Please design a holder for two air tubes at a spot where a slider runs along the handle arm, so nothing can be fixed to it. The tubes feed the tilt cylinders of a vacuum lifter.

Measure from the lowest point of the arm, x to the right and z up, looking along the arm. The tubes are 10 mm outside, parallel to the arm, at x = 34 and 49, z = -15. The only fixing point is a steel rail overhead. Its underside is at z = 29.5, with an M5 thread at x = -45, and it is 20 mm wide there along the arm.

The slider fills x = -19 to 51 and z = -3.5 to 28.5 as it passes, and must never touch holder or tubes.

The tubes are pushed in by hand. Expect water and stone grit. One per lifter, 300 a year.

The only fixing is above and to the left of the slider, and the tubes are below it, so the clip has to reach round. It is a flat hook, laser-cut from 9.5 mm acetal plate: a 12 mm foot under the rail, a 10 mm stem down the slider's side, and a bar across below.

The stem stays 4 mm from the slider. Between the slider and the tubes' tops there are only 6.5 mm, too little for a bar. The bar therefore runs underneath, 18 mm deep, and the seats open upward. Their prongs end level with the tubes' tops, so the whole 6.5 mm stays free.

Each seat is 9.8 mm with a mouth of 8.5 mm: the 10 mm tube snaps in and is gripped. Below the seats 8.1 mm of the bar remains. The screw goes in from below, 12 mm to the left of the stem, where a driver has a straight way up.

The foot owes its thickness to the tubes being pushed in by hand. A push of 50 N on the outer tube, 94 mm from the screw, bends it with 4,700 N mm. At the screw hole only 4 mm of the plate's 9.5 mm is left, so in a 6 mm foot the stress there would be about 194 N/mm², and acetal yields at about 65. At 12 mm it is 49 N/mm². The screw is an M5 x 16, which reaches 4 mm, or five turns, into the rail's steel.

The part in CadQuery (millimetres):

```python
"""Rail clip. The origin is on the handle arm's underside."""

import math

import cadquery as cq

PLATE_10 = 9.53
CLEAR = {3: 3.2, 4: 4.5, 5: 5.5, 6: 6.6, 8: 9, 12: 13}
HANDLE_D = 25
STAY_X = 139
BLOCK_H = 34
RAIL_EAR_AT = (94, -182)
TUBE_D = 10
TUBE_LANES = (19, 34, 49)
TUBE_DROP = 15
TUBE_SEAT, TUBE_MOUTH, TUBE_PRONG = TUBE_D - 0.2, 8.5, 5
TUBE_CLIP_W = 16
TUBE_CLIP_END = 60
TUBE_CLIP_R = 1.5
RAIL_CLIP_STEM, RAIL_CLIP_FOOT, RAIL_CLIP_BAR = (-33, -23), 12, 18  # its stem stays 4 beside the slider; a foot of 6 would yield at the screw
RAIL_CLIP_SCREW = (RAIL_EAR_AT[0] - STAY_X, 0, (HANDLE_D + BLOCK_H) / 2 - RAIL_CLIP_FOOT)


def tube_seats(outline, lanes, high):
    """Draws seats that tubes 10 snap into, open above, along an outline's top edge at high."""
    half = TUBE_MOUTH / 2
    neck = math.sqrt((TUBE_SEAT / 2) ** 2 - half**2) - TUBE_DROP
    for x in sorted(lanes, reverse=True):
        outline = (
            outline.lineTo(x + half, high)
            .lineTo(x + half, neck)
            .threePointArc((x, -TUBE_DROP - TUBE_SEAT / 2), (x - half, neck))
            .lineTo(x - half, high)
        )
    return outline


x, _, seat = RAIL_CLIP_SCREW
toe, (outer, inner), top = x - TUBE_CLIP_W / 2, RAIL_CLIP_STEM, seat + RAIL_CLIP_FOOT
high = TUBE_PRONG - TUBE_DROP
low = high - RAIL_CLIP_BAR

outline = (
    cq.Workplane("XZ")
    .moveTo(toe, top)
    .lineTo(toe, seat)
    .lineTo(outer, seat)
    .lineTo(outer, low)
    .lineTo(TUBE_CLIP_END, low)
    .lineTo(TUBE_CLIP_END, high)
)
outline = tube_seats(outline, TUBE_LANES[1:], high).lineTo(inner, high).lineTo(inner, top).close()

screw_hole = cq.Workplane("XY", origin=RAIL_CLIP_SCREW).circle(CLEAR[5] / 2).extrude(RAIL_CLIP_FOOT)

result = outline.extrude(PLATE_10 / 2, both=True).edges("|Y").fillet(TUBE_CLIP_R).cut(screw_hole)
```
